The front cover of an indoor rover is a sloping lid with an upright panel at its lower end. The two lift together. This job is the upright panel, two a year.

Heights are from the chassis plate's top:
- The panel's inner face stands 0.5 mm ahead of the side walls' front edges. The walls are 260 mm apart over their outer faces.
- The lid's underside is 97.1 mm high at that inner face and falls forward at 37°.
- Two brackets, 6 mm thick and 88 mm to either side of the centre, join panel and lid. Each has a tab 12 mm high and 8 mm long, centred 76.1 mm up.
- A magnet pulls with 8 N on a 30 x 12 mm steel strike on the inner face, 15 mm up.
- The panel must not rub on the chassis plate as it swings.

A flat panel with two slots is enough here, laser-cut from 8 mm plywood. The bracket tabs are 8 mm long, so they end flush with the outer face.

The height comes from the lid. Its underside falls 8 × tan 37° = 6 mm across the panel's thickness, to 91.1 mm at the outer face. With 1 mm of clearance at the foot, a panel with a square top edge can be 90.1 mm high. I make it 90 mm, which saves bevelling the edge.

The width is 260 mm, so the panel covers the ends of both side walls. The slots are 6.2 x 12.2 mm, 0.2 mm over the tabs, and hold the brackets square while the glue sets. The inner face stays plain for the strike, which sticks on.

CAD program (FreeCAD, mm):

```python
"""Front wall, drawn flat: z = 0 is its inner face, y = 0 its foot, 1 mm above the chassis plate's top."""

import math
import FreeCAD as App
import Part
from FreeCAD import Vector


def tan(degrees):
    return math.tan(math.radians(degrees))


SIDES = (-1, 1)  # right, left
PLY = 8  # the panel's sheet
THIN_PLY = 6  # the brackets' sheet; set to the one in hand, and the slots' width follows
PLAY = 0.2  # of a tab in its slot
BASE_Z = 75
BASE_TOP = BASE_Z + PLY
BODY_L, BODY_W, BODY_H = 400, 260, 200
FRONT = BODY_L / 2
ROOF_TOP = BASE_TOP + BODY_H
ROOF_FRONT = 64
SLOPE = 37
FRONT_GAP, FRONT_FOOT, FRONT_H = 0.5, 1, 90
FRONT_X, FRONT_Z = FRONT + FRONT_GAP, BASE_TOP + FRONT_FOOT
KNEE_Z = ROOF_TOP - (FRONT_X - ROOF_FRONT) * tan(SLOPE)  # where the inner faces of lid and front wall meet
GUSSET_Y = 88
GUSSET_TAB = 12
GUSSET_FRONT_TAB = 21

wall = Part.makeBox(BODY_W, FRONT_H, PLY, Vector(-BODY_W / 2, 0, 0))

slot_w, slot_h = THIN_PLY + PLAY, GUSSET_TAB + PLAY
slot_y = KNEE_Z - GUSSET_FRONT_TAB - FRONT_Z
for side in SIDES:
    corner = Vector(side * GUSSET_Y - slot_w / 2, slot_y - slot_h / 2, -1)
    wall = wall.cut(Part.makeBox(slot_w, slot_h, PLY + 2, corner))

result = wall
Part.show(result)
```
